- Closes the grease room at the side of a robot's wrist joint, and is where fresh grease is pumped in.
- Datum: the flat outer face of the wrist's arm, a disc 180 across, and its centre.
- In the centre is a bore of 60, 14 deep, with a 2.8 chamfer at its mouth. An O-ring, 59 x 2, lies in that chamfer and needs a wall and a face to seal against.
- Eight M5 threads on a circle of 158, the first 33° up from the forward direction.
- Sixteen screws on a circle of 104 lie sunk 0.5 below the face and must stay covered.
- Grease fitting: M14 x 1.5, shut by a plug 12 long.
- The wrist hangs at the end of a long arm, so weight counts. Dust, weld spatter and splashes, IP54.
- 1,000 a year.

Weight at the wrist costs payload, so the cover is aluminium. Its 195 cm³ weigh 0.53 kg, against 1.5 kg in steel. It is round and needed 1,000 times a year, so it is turned from 6061-T6, drilled and painted.

A plain disc, 180 mm across and 7 mm thick, covers the arm's face and the sunk screws. On its back a spigot of 59.88 mm enters the bore and centres it. Spigot and disc form the two faces that shut the O-ring into its chamfer, so no groove has to be cut.

The spigot is 8 mm long. With the disc that makes 15 mm of metal in the middle, enough thread for the 12 mm plug, where the disc alone would have 7 mm.

The eight screw holes are 5.5 mm, with seats 4 mm deep that leave 3 mm under the heads. The heads stand out only 1 mm, so hoses have little to catch on.

The model, in build123d:

```python
"""Wrist cover."""

import math
from typing import NamedTuple
from build123d import *

X, Y, Z = Vector(1, 0, 0), Vector(0, 1, 0), Vector(0, 0, 1)
ADD, CUT = Mode.ADD, Mode.SUBTRACT


def facing(way, x=0, y=0, z=0, across=None):
    """The plane through a point that looks along an axis."""
    return Plane((x, y, z), x_dir=across or (Y if abs(way.X) else X), z_dir=way)


def polar(radius, angle, about=(0, 0)):
    return about[0] + radius * math.cos(math.radians(angle)), about[1] + radius * math.sin(math.radians(angle))


def circle(count, diameter, start=0):
    return tuple(polar(diameter / 2, start + 360 * k / count) for k in range(count))


def oblong(u0, u1, v0, v1, r=0):
    return [(u0, v0, r), (u1, v0, r), (u1, v1, r), (u0, v1, r)]


class Holes(NamedTuple):
    """Like holes that go in from a plane. kind: plain (through), blind, reamed, tapped (blind) or threaded (through)."""
    plane: Plane
    points: tuple
    d: float
    depth: float
    kind: str = "plain"
    counterbore: tuple = ()


class Bore(NamedTuple):
    """A machined round seat: its floor, diameter and depth, the opening in its floor and the chamfer at its mouth."""
    plane: Plane
    d: float
    depth: float
    opening: float = 0
    lead: float = 0.5


class Round(NamedTuple):
    """A turned piece along Z from start: steps of (diameter, up to z); a third number is a cone's last diameter."""
    start: float
    outer: tuple
    inner: tuple = ()


class Reducer(NamedTuple):
    """A cycloidal reducer, along Z from the seat of its case's flange to the output."""
    body: float
    back: float
    flange: float
    thick: float
    nose: float
    out: float
    hub: float
    section: float
    bore: float
    case_screw: int
    case_holes: tuple
    grip: float
    out_screw: int
    out_holes: tuple
    out_dowel: tuple = ()


PITCH = {3: 0.5, 4: 0.7, 5: 0.8, 6: 1, 8: 1.25, 10: 1.5, 12: 1.75, 14: 1.5, 16: 2, 30: 2}
CLEAR = {3: 3.2, 4: 4.5, 5: 5.5, 6: 6.6, 8: 9, 10: 11, 12: 13.5, 16: 17.5}
LEAD_IN, TAP_RUNOUT, REAM_STOCK = 0.5, 3, 0.25
PILOT_PLAY = 0.12
RING_CHAMFER = 2.8  # an O-ring lies in the corner between this chamfer, a spigot and its flange
J5_REDUCER = Reducer(body=156, back=38, flange=204, thick=20, nose=20, out=25, hub=134, section=10, bore=40, case_screw=8,
                     case_holes=circle(12, 188, 15), grip=11, out_screw=8, out_holes=circle(16, 104, 11.25))


def port(plane, depth):
    """A grease port, M14 x 1.5; in a thick wall a narrower passage leads on from it."""
    if depth < 20:
        return [Holes(plane, ((0, 0),), 14, depth, "threaded")]
    return [Holes(plane, ((0, 0),), 14, 15, "tapped"), Holes(plane, ((0, 0),), 10, depth)]


J5_SEAT_Y = -108
J5_OUT_Y = J5_SEAT_Y - J5_REDUCER.out
PITCH_ARM_Y = (-147, -131)
PITCH_ARM_R = 90
WRIST_COVER_SCREWS = circle(8, 158, 33)
PITCH_ARM_BORES = [Bore(facing(Y, y=J5_OUT_Y), J5_REDUCER.hub, 2, 60), Bore(facing(-Y, y=J5_OUT_Y), 60, J5_OUT_Y - PITCH_ARM_Y[0], 60, RING_CHAMFER)]
WRIST_COVER = Round(-8, ((PITCH_ARM_BORES[1].d - PILOT_PLAY, 0), (2 * PITCH_ARM_R, 7)))
WRIST_COVER_HOLES = [Holes(facing(Z, z=7), WRIST_COVER_SCREWS, CLEAR[5], 7, counterbore=(10, 4)), *port(facing(Z, z=7), 15)]


def corners(points):
    """For each corner (u, v, radius) of a closed outline: where its arc begins, its middle, its end and its centre."""
    out = []
    for before, here, after in zip([points[-1], *points], points, [*points[1:], points[0]]):
        p, radius = Vector(*here[:2]), here[2] if len(here) > 2 else 0
        a, b = (Vector(*before[:2]) - p).normalized(), (Vector(*after[:2]) - p).normalized()
        if radius:
            half, inward = math.acos(a.dot(b)) / 2, (a + b).normalized()
            centre = p + inward * (radius / math.sin(half))
            out.append((p + a * (radius / math.tan(half)), centre - inward * radius, p + b * (radius / math.tan(half)), centre))
        else:
            out.append((p, None, p, None))
    return out


def outline(points):
    """The face inside an outline with rounded corners."""
    bends = corners([p for p, following in zip(points, [*points[1:], points[0]]) if p != following])
    edges = []
    for (start, middle, end, _), following in zip(bends, [*bends[1:], bends[0]]):
        if middle is not None:
            edges.append(Edge.make_three_point_arc(start, middle, end))
        if (following[0] - end).length > 1e-6:
            edges.append(Edge.make_line(end, following[0]))
    face = Face(Wire(edges))
    return face if face.normal_at().Z > 0 else -face


def slab(plane, points, low, high, edge=0):
    solid = Solid.extrude(plane.offset(low) * outline(points), plane.z_dir * (high - low))
    if edge:
        solid = solid.fillet(edge, [e for f in solid.faces().filter_by(plane) for e in f.edges()])
    return solid


def pad(plane, points, low, high, edge=0, mode=ADD):
    """An outline extruded between two heights over a plane, with its rims rounded."""
    add(slab(plane, points, low, high, edge), mode=mode)


def revolved(plane, points):
    return plane * Solid.revolve(Plane.XZ * outline(points), 360, Axis.Z)


def spin(plane, points, mode=ADD):
    """An outline of (radius, height, corner radius) revolved about a plane's normal."""
    add(revolved(plane, points), mode=mode)


def drill(groups):
    tools = []
    for h in groups:
        steps = [(h.counterbore[0] / 2, -h.counterbore[1])] if h.counterbore else []
        steps.append((h.d / 2, -h.depth))
        if h.kind == "tapped":
            steps.append(((h.d - PITCH[h.d]) / 2, -h.depth - TAP_RUNOUT * PITCH[h.d]))
        if h.kind == "reamed":
            steps = [(h.d / 2, -h.depth - 1), ((h.d - REAM_STOCK) / 2, -h.depth - 2)]
        tops = [0, *(z for _, z in steps)]
        tool = revolved(Plane.XY, [(0, 0), *(p for (r, z), top in zip(steps, tops) for p in ((r, top), (r, z))), (0, tops[-1])])
        tools += [h.plane.location * Pos(*p) * tool for p in h.points]
    if tools:
        add(tools, mode=CUT)


def contour(start, steps, side, lead=lambda d: LEAD_IN):
    """(radius, z) along the outside (side 1) or the bore (side -1) of a turned piece; edges that stand out are chamfered."""
    points, low = [], start
    for k, (d, high, *cone) in enumerate(steps):
        first, last = d / 2, (cone[0] if cone else d) / 2
        rise = side * (first - points[-1][0]) if k else math.inf
        fall = side * (last - steps[k + 1][0] / 2) if k + 1 < len(steps) else math.inf
        a, b = (min(lead(d), max(step, 0)) * bool(d) * (not cone) for step in (rise, fall))
        points += [(first - side * a, low), (first, low + a), (last, high - b), (last - side * b, high)]
        low = high
    return [p for p, q in zip(points, [None, *points]) if q is None or math.dist(p, q) > 1e-6]


def turn(piece):
    inner = piece.inner or ((0, piece.outer[-1][1]),)
    spin(Plane.XY, contour(piece.start, piece.outer, 1) + contour(piece.start, inner, -1)[::-1])


def key_outline(way):
    return oblong(-way.width / 2, way.width / 2, way.z - way.length / 2, way.z + way.length / 2, way.width / 2)


def keyway(*ways):
    for way in ways:
        pad(Plane.YZ, key_outline(way), way.floor, way.floor + 13, mode=CUT)


shape = WRIST_COVER
holes = WRIST_COVER_HOLES
keyways = ()

with BuildPart() as piece:
    turn(shape)
    drill(holes)
    keyway(*keyways)

result = piece.part
```
